- It hangs a small sensor magnet below a servo's output shaft, so that a chip on the circuit board can read the shaft's angle.
- Datum: the shaft's lower end face, on its axis.
- Shaft: steel, 5 mm outside, with a blind hole 3.0 mm across and 3.5 mm deep. A keyway 1.6 mm wide and 1.0 mm deep runs from the axis to one side.
- Magnet: disc 3 mm across, 2 mm thick, its lower face 10.1 mm below the datum. It is magnetised across its diameter, so its angle to the keyway must stay fixed.
- Shaft, holder and magnet go in and out together through a bearing of 5 mm bore.
- The holder must not bend the magnet's field.
- No load but its own weight; up to 857 degrees a second.
- A motor winding at up to 110 °C stands beside it.
- 3,000 a year.

Almost nothing loads this part; position and angle are what count. PA6 is non-magnetic, stands the warmth, and moulds plug, key and pocket in one shot. At 3,000 a year that repays a small tool.

The stem is 4.6 mm across, so it passes the 5 mm bearing bore. It is 10.1 mm long, which brings the magnet to its height. The plug is 2.9 mm across and 3 mm long, leaving 0.05 mm of glue all round and room at the hole's end. A key 1.5 mm wide and 0.8 mm high sits in the keyway, so the holder fits at one angle only.

The magnet's pocket is 3.1 mm across and 2 mm deep, again with 0.05 mm for glue. Above it a 2.4 mm core hollows the stem, so the wall stays near 1.1 mm and shrinks evenly. The core stops 1.2 mm below the plug to leave a solid root. The stem and core have half a degree of draft.

CAD program (CadQuery, mm):

```python
"""Magnet holder. From the magnet's pocket up to the plug in the output shaft; it passes the 5 mm bearing, so the shaft lifts out with it.

Z = 0 is the magnet's lower face, 10.1 mm below the datum; shaft_end_z and magnet_z are heights above the servo's base.
"""

from math import radians, tan
import cadquery as cq

edge_break = 0.2
lead_in = 0.3
shaft_end_z = 14.8
magnet_d, magnet_height, magnet_z = 3, 2, 4.7
holder_d, holder_core_d, holder_wall, holder_draft = 4.6, 2.4, 1.2, 0.5
holder_hole_d = 3
holder_plug_length = 3
glue_line = 0.05
keyway_width = 1.6
key_height = 0.8


def half_section(points):
    """A turned outline (radius, height), ready to revolve about Z."""
    return cq.Workplane("XZ").polyline(points).close()


shoulder, slope = shaft_end_z - magnet_z, tan(radians(holder_draft))
stem, core, pocket, plug = holder_d / 2, holder_core_d / 2, magnet_d / 2 + glue_line, holder_hole_d / 2 - glue_line
end, core_end = shoulder + holder_plug_length, shoulder - holder_wall
key = cq.Workplane("XY", origin=(0, 0, shoulder)).box(
    stem - lead_in, keyway_width - 2 * glue_line, key_height, centered=(False, True, False))
holder = (
    half_section([
        (pocket + edge_break, 0), (stem, 0), (stem - slope * shoulder, shoulder), (plug, shoulder), (plug, end - lead_in), (plug - lead_in, end),
        (0, end), (0, core_end), (core - slope * (core_end - magnet_height), core_end), (core, magnet_height),
        (pocket, magnet_height), (pocket, edge_break)])
    .revolve(360, (0, 0, 0), (0, 1, 0))
    .union(key)
)

result = holder
```
